- Locates a robot's base on its platform, so that a base that is taken off goes back to the same place.
- Two are used, on opposite sides of a 760 mm circle.
- Datum: the joint between base and deck.
- Seats: 35 mm diameter, 13 mm deep upward into the base and 8 mm deep downward into the deck.
- An M24 bolt passes through the middle of each and clamps the joint.
- The base weighs several hundred kilograms and is lowered by crane onto the sleeves, with the robot's first reducer and its frame already bolted to it. The whole robot weighs 2.3 t.
- The sleeve must go in and out by hand.
- 600 a year.

Since the bolt goes through the same hole, the locator has to be hollow. I turn it from S355 and blacken it against rust.

The outside is 34.94 mm, which leaves 0.06 mm in each 35 mm seat. It slides in by hand, and the base can shift by no more than 0.06 mm either way at each sleeve. Over the 380 mm radius that turns the base by 0.00016 rad, or 0.6 mm at a reach of 3.9 m, before the seats' own tolerances.

The two seats are 21 mm deep together. At 20 mm long the sleeve never holds the joint open. The 26 mm bore clears the bolt by 1 mm all round, so the bolt can't fight the sleeve for position. Chamfers of 1 mm help the base to find it from the crane.

CAD program (CadQuery, mm):

```python
"""Guide sleeve. z = 0 is its lower end, 8 mm below the joint between base and deck."""

import cadquery as cq

PLAY = 0.06
LEAD_IN = 1


def make_guide_sleeve():
    return (
        cq.Workplane("XY")
        .circle((35 - PLAY) / 2)
        .circle(26 / 2)
        .extrude(20)
        .edges("%CIRCLE")
        .chamfer(LEAD_IN)
    )


result = make_guide_sleeve()
```
